A combine's grain tank is emptied by a screw along its floor. Under a full tank the grain's weight would press on the screw and stall it at the start. A shield must carry that weight and still let grain in.

Interfaces, from the screw's axis:
- Screw: 180 mm in diameter, over the whole length.
- Tank floor: round below the screw at 100 mm radius, then rising at 36° on both sides.
- End walls: flat steel sheet, inner faces 1,251 mm apart.
- Grain stands up to 1,258 mm above the axis, wet paddy of 720 kg/m³.

The shield must let grain in along both sides for its whole length, and keep none lying on it when the tank is empty. Parts of the tank above it must stay reachable by hand. One per machine, 100 machines a year.

A ridge over the screw sheds grain to both sides and is stiff along its length, so it can span the tank without posts. It is one strip of 2 mm S235, laser-cut and folded once, and welded to both end walls.

The ridge's underside is 200 mm above the axis, and its edges are 130 mm out and 95 mm up. Its sides slope at 39°, a little steeper than the floor, so what slides off the floor also slides off the roof.

Between each edge and the sloping floor a slot of 100 mm stays open, wide enough for wet clumps. The roof clears the screw by 65 mm.

The grain above it weighs about 0.26 x 1.11 x 1.25 m x 7.06 kN/m³ = 2.5 kN. Over 1,251 mm that bends the ridge with 0.4 kN m. Its section modulus is about 11,700 mm³, so the stress along the ridge is 34 MPa. The stress across it is higher, for each side stands out 130 mm from the fold with its lower edge free. Under 1.11 m x 7.06 kN/m³ = 7.8 kPa the fold bears 0.0078 x 130² / 2 = 66 N mm per mm of length. At 2² / 6 = 0.67 mm³ per mm that is 99 MPa, well under the 235 MPa at which S235 yields.

CAD program (build123d, mm):

```python
"""Auger roof, in the machine's coordinates: z points up, and the screw's axis runs along x at y = 480, z = 830."""

import math
from build123d import *

X, Y, Z = Vector(1, 0, 0), Vector(0, 1, 0), Vector(0, 0, 1)
ADD = Mode.ADD
VIEWS = {"x": Plane.YZ, "y": Plane.XZ, "z": Plane.XY}
WAYS = {"x": X, "y": Y, "z": Z}
WALL = 2
TANK_X = (545, 1800)
TANK_AUGER = (480, 830)


def outline(points):
    """A face with these corners; a third number rounds the corner."""
    spots, ends = [Vector(p[0], p[1]) for p in points], []
    for k, p in enumerate(points):
        here = spots[k]
        back, on = (spots[k - 1] - here).normalized(), (spots[(k + 1) % len(spots)] - here).normalized()
        if len(p) < 3 or not p[2]:
            ends.append((here,))
            continue
        half = math.radians(back.get_angle(on)) / 2
        crown = here + (back + on).normalized() * (p[2] / math.sin(half) - p[2])
        ends.append((here + back * (p[2] / math.tan(half)), crown, here + on * (p[2] / math.tan(half))))
    edges = []
    for k, end in enumerate(ends):
        if (ends[k - 1][-1] - end[0]).length > 1e-5:
            edges.append(Edge.make_line(ends[k - 1][-1], end[0]))
        if len(end) == 3:
            edges.append(Edge.make_three_point_arc(*end))
    return Face(Wire(edges))


def prism(axis, span, *shapes, mode=ADD):
    """Sketches extruded over a span of the axis. They are drawn in (y, z) for "x", (x, z) for "y" and (x, y) for "z"."""
    faces = [outline(s) if isinstance(s, list) else Face(s) if isinstance(s, Wire) else s for s in shapes]
    start = Pos(WAYS[axis] * min(span)) * VIEWS[axis].location
    extrude([start * f for f in faces], amount=abs(span[1] - span[0]), dir=WAYS[axis], mode=mode)


def bend_radius(t):
    return t if t < 5 else 1.5 * t


def strip(path, t):
    """The section of a folded sheet: the metal lies left of the path; a third number is a rolled inside radius."""
    spots, near, far = [Vector(p[0], p[1]) for p in path], [], []
    ways = [(b - a).normalized() for a, b in zip(spots, spots[1:])]
    for k, p in enumerate(path):
        before, after = ways[max(k - 1, 0)], ways[min(k, len(ways) - 1)]
        shifted = spots[k] + Z.cross(before + after) * (t / (1 + before.dot(after)))
        r, turn = p[2] if len(p) > 2 else bend_radius(t), before.cross(after).Z
        radii = (0, 0) if abs(turn) < 1e-9 else (r + t, r) if turn > 0 else (r, r + t)
        near.append((p[0], p[1], radii[0]))
        far.append((shifted.X, shifted.Y, radii[1]))
    return outline(near + far[::-1])


def folded(axis, span, path, t):
    prism(axis, span, strip(path, t))


with BuildPart() as p:
    y, z = TANK_AUGER
    folded("x", (TANK_X[0] + WALL, TANK_X[1] - WALL), [(y - 130, z + 95), (y, z + 200, 4), (y + 130, z + 95)], WALL)

result = p.part
```
